A thermocouple and a snap switch have to read the temperature of a live heater foil, at up to 208 V, without touching it. The foil's outer face is a cylinder of 145.3 mm radius. The sensors sit side by side on it, centred 3.2° either side of a common line and at one height: the thermocouple's copper lug is 18 mm high and 12 mm wide, the switch's bracket 30 mm high and 14 mm wide. Silicone is cast over them afterwards, to 148.7 mm radius, and has to cover the plates. The seat is at about 240 °C, and above 300 °C for a short time if the tank runs dry. 100 sets are made a year.

Heat must pass while voltage may not, so the insulator should be thin and must not squash through under an edge of the copper lug. Mica does that, and it stands the dry-run temperature. At 0.3 mm it is flexible enough to curve to the foil, and it takes little from the silicone's depth over the sensors.

One pad serves both sensors, which leaves no joint between them. It spans 16°, about 41 mm, and is 36 mm high. That reaches 3 mm past the switch bracket above and below, and about 5 mm past it at the side, so a slightly misplaced sensor still lies on mica.

The shape is a plain rectangle, cut by laser.

The model, in CadQuery:

```python
"""Sensor pad. Mica between the live foil and the side sensors."""

import cadquery as cq

BORE, QUARTZ = 279.4, 5  # wall
QUARTZ_R = BORE / 2 + QUARTZ
BOND_T = 0.5
FOIL = 0.1
FOIL_R = QUARTZ_R + BOND_T
LEG_H = 175
ELEMENT_Z = 60
SIDE_Z = ELEMENT_Z + LEG_H - 18
PAD_ANGLE = 16
PAD_H = 36
PAD_T = 0.3

pad = (
    cq.Workplane("XZ")
    .moveTo(FOIL_R + FOIL + PAD_T / 2, SIDE_Z)
    .rect(PAD_T, PAD_H)
    .revolve(PAD_ANGLE, (0, 0, 0), (0, 1, 0))
    .rotate((0, 0, 0), (0, 0, 1), -PAD_ANGLE / 2)
)

result = pad
```
